- Closes the underside of a quadcopter's body and clamps four arm roots, 6 thick, against a 2.5 deck above them.
- Coordinates in mm from the body's centre.
- M3 clamp screws with 90° countersunk heads, 5.6 across, enter from below at (±20, ±25) and (±18, 0). The craft lands on this face, so nothing may stand out of it.
- Two 2 mm pins at (0, ±19) reach 2 mm down out of the arm layer and locate the part.
- Four M3 screws at (±10, ±10) have 5.7 mm heads inside the arm layer. A hex key must reach them, and they should come out without opening the clamp.
- Load: 16 N upward from each rotor at (±90, ±70), plus landings on stone.
- Yearly need: 2,000.

The part is the tension skin of the clamp, so I make it a flat plate of 2.5 mm carbon-epoxy sheet, listed as phenolic laminate and routed to about 48 × 60.

Six 90° countersinks, 5.6 across, sink the screw heads flush. They go 1.2 deep and leave 1.3 under the head. The two pins get 2.1 holes.

Openings of 6.5 under the inner screws let their 5.7 heads pass. Slots 3.5 wide join these openings in pairs.

The section through the openings is the weakest. About 29 mm of plate length remains there, or 72 mm². Two arms on one side pull with 2 × 16 × 80 / 8.5 = 300 N, which gives about 4 MPa. Landing wear, not strength, will decide its life.

The part in CadQuery (millimetres):

```python
"""Counter plate."""

import cadquery as cq

POST_X = 20
POST_Y = 25
COUNTER_T = 2.5
QUARTERS = [(1, -1), (-1, -1), (-1, 1), (1, 1)]
POSTS = [(sx * POST_X, sy * POST_Y) for sx, sy in QUARTERS]
SEAM_X = 18
SEAMS = [(SEAM_X, 0), (-SEAM_X, 0)]
STACK_PITCH = 20  # 20 x 20 flight stack pattern
STACK = [(sx * STACK_PITCH / 2, sy * STACK_PITCH / 2) for sx, sy in QUARTERS]
M3_CLEAR = 3.2
SUNK_HEAD = 5.6
COUNTER_OUTLINE = [(0, 25, 40), (24.6, 31.5, 5), (22.8, 0, 120), (24.6, -31.5, 5), (0, -25, 40)]
ACCESS_D, ACCESS_W = 6.5, 3.5  # key holes under the stack screws
PIN_CLEAR = 2.1
PIN_Y = 19
PINS = [(0, PIN_Y), (0, -PIN_Y)]


def both_sides(half):
    """The corners of a half outline, followed by their mirror images."""
    return half + [(-x, y, r) for x, y, r in reversed(half) if x]


corners = both_sides(COUNTER_OUTLINE)
plate = cq.Workplane("XY").polyline([(x, y) for x, y, _ in corners]).close().extrude(COUNTER_T)
for x, y, radius in corners:
    corner = cq.selectors.NearestToPointSelector((x, y, COUNTER_T / 2))
    plate = plate.edges(corner).fillet(radius)

result = (
    plate.faces("<Z")
    .workplane(origin=(0, 0, 0))
    .pushPoints(STACK)
    .circle(ACCESS_D / 2)
    .cutThruAll()
    .rarray(STACK_PITCH, 1, 2, 1)
    .rect(ACCESS_W, STACK_PITCH)
    .cutThruAll()
    .pushPoints(POSTS + SEAMS)
    .cskHole(M3_CLEAR, SUNK_HEAD, 90)
    .pushPoints(PINS)
    .hole(PIN_CLEAR)
)
```
